We need the rear cross member of the lowest frame of an indoor research robot. It closes the frame at the tail and carries the end of the floor on which the batteries slide in.

Measure from the robot's centre plane, the nose and the ground. Two side members of 6063 square tube, 35 mm high, have their inner faces 400 mm left and right of centre, with their undersides at 50 mm. Your member stands between them, with its front face 905 mm behind the nose. The 3 mm floor sheet, 580 mm wide, has its underside at 85 mm and reaches back to 935 mm.

Take half the weight of four 25 kg batteries, 490 N, at mid-span. Keep 40 mm clear of the ground. One is needed a year, for dry indoor use.

The member has to bridge 800 mm and meet the floor sheet flush with its neighbours. Square tube, 35 × 35 × 3 in 6063-T6, fills the height from 50 to 85 mm exactly and welds to the side members without a change of alloy.

Treated as simply supported, it sees 490 × 800 / 4 = 98 Nm. On a section modulus of 3,780 mm³ that is 26 MPa, against the roughly 65 MPa left beside a weld. It sags about 1.1 mm, which a sliding battery will not notice.

Both ends are sawn square at 800 mm, because the side members run straight back. The sheet lies on 30 mm of the top face, which leaves 5 mm behind its edge for a weld. There are no holes: nothing is screwed here, and the full section stays where the bending is greatest.

The model, in build123d:

```python
"""Bottom tail tube.

It is drawn about its own axis: x runs from one sawn end to the other, and the middle of the section is y = 0, z = 0.
In the robot that axis lies 922.5 behind the nose and 67.5 above the ground, and x = 400 is the centre plane.
"""

import math
from collections import namedtuple
from build123d import *

def heading(a, b):
    return math.degrees(math.atan2(b[1] - a[1], b[0] - a[0]))


TUBE, TUBE_WALL = 35, 3
HALF = TUBE / 2
EAR_X = 400
TAIL_Y = 905
Member = namedtuple("Member", "length start end x y heading")


def member(a, b, cut_a=None, cut_b=None):
    """A tube whose right-hand edge runs from a to b; each end is cut through its point, square or at a heading."""
    way = heading(a, b)
    mitres = [0 if cut is None else (way - cut) % 180 - 90 for cut in (cut_a, cut_b)]
    lead, trail = (HALF * math.tan(math.radians(m)) for m in mitres)
    c, s = math.cos(math.radians(way)), math.sin(math.radians(way))
    return Member(math.dist(a, b) - lead + trail, *mitres, a[0] + lead * c - HALF * s, a[1] + lead * s + HALF * c, way)


def crossing(x, y, cut=None):
    """A tube across the robot, with its front edge at y."""
    return member((-x, y), (x, y), None if cut is None else 180 - cut, cut)


TAIL_TUBE = crossing(EAR_X, TAIL_Y)


def saw(tube):
    """Square tube along x with its two mitres."""
    with BuildSketch(Plane.YZ.offset(-TUBE)) as section:
        Rectangle(TUBE, TUBE)
        Rectangle(TUBE - 2 * TUBE_WALL, TUBE - 2 * TUBE_WALL, mode=Mode.SUBTRACT)
    extrude(section.sketch, tube.length + 2 * TUBE)
    for x, mitre, keep in ((0, tube.start, Keep.TOP), (tube.length, tube.end, Keep.BOTTOM)):
        split(bisect_by=Plane((x, 0, 0), z_dir=(1, -math.tan(math.radians(mitre)), 0)), keep=keep)


with BuildPart() as part:
    saw(TAIL_TUBE)

result = part.part
```
